- Left half of the top cover of a robot's torso that travels along a rail; it keeps rain off the electronics.
- Datum: robot's middle plane (x = 0), front face of its frame plate (y = 0, backward positive), torso's upper edge (z = 0).
- Torso outline: side at x = 164 from y = 24 to −138, then curving to y = −169 in the middle.
- Frame plate: 10 thick, up to z = 71; 4.5 mm holes at x = 149, z = 18 and x = 30, z = 26, reached from behind.
- Wheel to be covered: 74 across, axis at x = 117, z = 40, from y = 34 to 56.
- Rail: 10 mm bar along x, at y = 45, top at z = 10; the hood moves over it.
- Crates stand from y = 72 on.
- The right half meets it at x = 0; the joint must be rain-tight.
- Sun, rain, knocks from crates. 10 a year.

Rain and sun decide the material: ASA keeps its strength and colour outdoors without paint. At ten a year I print it from filament, standing on its flat back, with a 3 mm wall.

The wheel rises above the torso, so a hump covers it and a lower crest fills the middle. Behind the wheel there are 16 mm before the crates. The back wall stands between y = 58 and 61: 2 mm from the tyre, 11 mm from a crate. Its lower edge stops 4 mm above the rail.

In front and at the side a skirt stands out 2.5 mm and hangs 4 mm over the torso's edge, so water drips off outside. It keeps 0.5 mm of play; beside the wheel the hump's wall takes its place, and the play grows to about 4 mm at the back.

Along the middle a flange inside gives the two halves a wide face for bonding, which seals better than screws. It follows the roof and runs on down the back wall to its lower edge, 10 mm deep. If it ended under the roof, at z = 82, the 68 mm of seam below, where crates knock, would have only the wall's 3 mm edge. Two lugs lie on the frame plate, with 3.1 mm pilot holes. Notches in the back wall let the screwdriver in. The outer screw's axis passes the tyre at only 1.8 mm, so a 6 mm blade has to lean about 5° there, mostly down: the notch leaves it only 2 mm outward.

The model, in CadQuery:

```python
"""Hood left. Half of the top cover. Its hump houses a carriage wheel, and its skirt sheds rain past the collar.
Here the frame plate's front face lies at y = -27, and the collar, the torso's upper edge, at z = 879."""

import math
import cadquery as cq

RAIL_Y, RAIL_Z, RAIL_D = 18, 884, 10
SKIN, SEAM, BEAD = 3, 0.2, 0.05  # BEAD: how far a filament print stands proud
FLANK_X, TORSO_BACK, CHEST_EDGE_Y, CHEST_MID_Y, CHEST_BULGE = 164, -3, -165, -196, (82, -187)
COLLAR_Z = 879
LIP = 7
HOOD_BACK, HUMP_X, SKIRT = 34, 117, (2.5, 4)  # the skirt stands out and hangs over the collar
HUMP = ((-164, 40, 4), (-140, 44, 23), (-100, 47, 56), (-50, 51, 92), (-15, 54, 108), (10, 56, 111), (HOOD_BACK, 56, 106))  # y, half width, height
CREST = ((-184, 70, 4), (-150, 84, 21), (-105, 92, 45), (-40, 94, 75), (5, 94, 90), (HOOD_BACK, 94, 92))
PLATE_FRONT = -27
HOOD_SCREWS = ((149, 897), (30, 905))
PRINT_PLAY = 0.5
PILOT = 3.1


def block(xs, ys, zs):
    size = (xs[1] - xs[0], ys[1] - ys[0], zs[1] - zs[0])
    return cq.Workplane("XY", origin=(xs[0], ys[0], zs[0])).box(*size, centered=False)


def section(x, y0, y1, z0, z1, above, below):
    """The outline across X at x, widest at z = 0. above, below: 2 is an ellipse, 6 nearly square."""
    y, half, edges = (y0 + y1) / 2, (y1 - y0) / 2, []
    for high, power in ((z1, above), (z0, below)):
        turns = [k * math.pi / 400 for k in range(401)]
        rise = [abs(math.sin(t)) ** (2 / power) if 0 < k < 400 else 0 for k, t in enumerate(turns)]
        fine = [cq.Vector(x, y + half * math.copysign(abs(math.cos(t)) ** (2 / power), math.cos(t)), high * r) for t, r in zip(turns, rise)]
        run = [0]
        for a, b in zip(fine, fine[1:]):
            run.append(run[-1] + (b - a).Length)
        inner = []
        for k in range(1, 12):
            s = run[-1] * k / 12
            i = max(j for j, r in enumerate(run) if r <= s)
            inner.append(fine[i] + (fine[i + 1] - fine[i]) * ((s - run[i]) / (run[i + 1] - run[i])))
        ways = [cq.Vector(0, 0, math.copysign(run[-1] / 12, way * high)) for way in (1, -1)]
        edges.append(cq.Edge.makeSpline([fine[0], *inner, fine[-1]], tangents=ways, parameters=list(range(13)), scale=False))
    return cq.Wire.assembleEdges(edges)


def even(rows, count):
    """Rows at even steps, on curves that pass through the given ones and never overshoot them."""
    steps = [math.hypot(b[0] - a[0], max(abs(v - u) for u, v in zip(a[1:5], b[1:5]))) for a, b in zip(rows, rows[1:])]
    rates = [[(v - u) / h for u, v in zip(a, b)] for a, b, h in zip(rows, rows[1:], steps)]
    slopes = [rates[0], *([2 * p * q / (p + q) if p * q > 0 else 0 for p, q in zip(a, b)] for a, b in zip(rates, rates[1:])), rates[-1]]
    out = []
    for i in range(count):
        s, k = i * sum(steps) / (count - 1), 0
        while k < len(steps) - 1 and s > steps[k]:
            s, k = s - steps[k], k + 1
        t, h = s / steps[k], steps[k]
        out.append([(1 + 2 * t) * (1 - t) ** 2 * a + t * (1 - t) ** 2 * h * p + t * t * (3 - 2 * t) * b + t * t * (t - 1) * h * q
                    for a, b, p, q in zip(rows[k], rows[k + 1], slopes[k], slopes[k + 1])])
    return out


def body(rows, wall, at, full):
    """A smooth solid along the plane's X through rows (x, y0, y1, z0, z1); with wall, the room inside it."""
    near = [(rows[max(k - 1, 0)], rows[min(k + 1, len(rows) - 1)]) for k in range(len(rows))]
    rows = [(r[0], *(r[i] + wall * math.hypot(1, (b[i] - a[i]) / (b[0] - a[0])) * (1 if i % 2 else -1) for i in range(1, 5)), full, full)
            for r, (a, b) in zip(rows, near)]
    return cq.Solid.makeLoft([section(*r).moved(at.location) for r in even(rows, 3 * len(rows) - 4)])


def plan(z, inset=0.0):
    """The torso's outline from above at the chest, with its keel in the middle, drawn at height z."""
    x, edge, middle = FLANK_X - inset, CHEST_EDGE_Y + inset, CHEST_MID_Y + inset
    bulge_x, bulge_y = CHEST_BULGE[0], CHEST_BULGE[1] + inset
    back = TORSO_BACK + max(inset, 0)
    return (
        cq.Workplane("XY", origin=(0, 0, z))
        .moveTo(-x, edge)
        .lineTo(-x, back)
        .lineTo(x, back)
        .lineTo(x, edge)
        .threePointArc((bulge_x, bulge_y), (0, middle))
        .threePointArc((-bulge_x, bulge_y), (-x, edge))
        .close()
    )


def frame_lug(point, reach, short=0.0):
    """A lug that lies on the carriage plate and takes its screw from behind."""
    x, z = point
    return block((x - 6, x + reach[0]), (PLATE_FRONT - 14, PLATE_FRONT - short), (z - 6, z + reach[1]))


def hood_body(wall=0.0):
    solid = plan(COLLAR_Z - SKIRT[1] - 2, wall - 1 if wall else -SKIRT[0]).extrude(SKIRT[1] + 2 + LIP - wall)
    for rows, x, full in ((HUMP, HUMP_X, 2.4), (CREST, 0, 2.8)):
        along_y = cq.Plane(origin=(x, 0, COLLAR_Z + 1), xDir=(0, 1, 0), normal=(0, 0, 1))
        rows = [(min(y, HOOD_BACK - wall), -half, half, -20, high) for y, half, high in rows[bool(wall):]]
        solid = solid.union(cq.Workplane(obj=body(rows, wall, along_y, full)))
    return solid


flange = [(min(y, HOOD_BACK - 10), COLLAR_Z + max(high - 10, 1)) for y, _, high in CREST]  # on which the halves are bonded; it runs on down the back wall
flange = (
    cq.Workplane("YZ")
    .polyline([(-220, COLLAR_Z + 1), *flange, (HOOD_BACK - 10, COLLAR_Z), (HOOD_BACK, COLLAR_Z), (HOOD_BACK, 1000), (-220, 1000)])
    .close()
    .extrude(SKIN, both=True)
)
room = (
    hood_body(SKIN)
    .cut(frame_lug(HOOD_SCREWS[0], (30, 6), BEAD))
    .cut(frame_lug(HOOD_SCREWS[1], (6, 80), BEAD))
    .cut(flange)
)

hood = hood_body().cut(room)
clear, hem = RAIL_Z + RAIL_D / 2 + 4, COLLAR_Z - SKIRT[1]
below = (
    cq.Workplane("YZ")
    .polyline([(-220, hem), (TORSO_BACK - 1, hem), (RAIL_Y - 6, clear), (60, clear), (60, 800), (-220, 800)])
    .close()
    .extrude(200, both=True)
)
hood = hood.cut(below)
hood = hood.cut(plan(hem - 1, -PRINT_PLAY).extrude(COLLAR_Z + SEAM - hem + 1))

# groove along the lip
line = plan(COLLAR_Z + 2.4, -SKIRT[0] - 1).extrude(1).cut(plan(COLLAR_Z + 2.4, 0.5 - SKIRT[0]).extrude(1))
hood = hood.cut(line)

hood = hood.intersect(block((BEAD, 200), (-220, 60), (800, 1000)))
hood = hood.cut(cq.Workplane("XZ", origin=(0, PLATE_FRONT, 0)).pushPoints(HOOD_SCREWS).circle(PILOT / 2).extrude(14))
for x, z in HOOD_SCREWS:  # notches in the back wall for the driver
    hood = hood.cut(block((x - 5, x + 5), (0, HOOD_BACK), (COLLAR_Z, z + 5)).edges("|Y").fillet(4))

result = hood
```
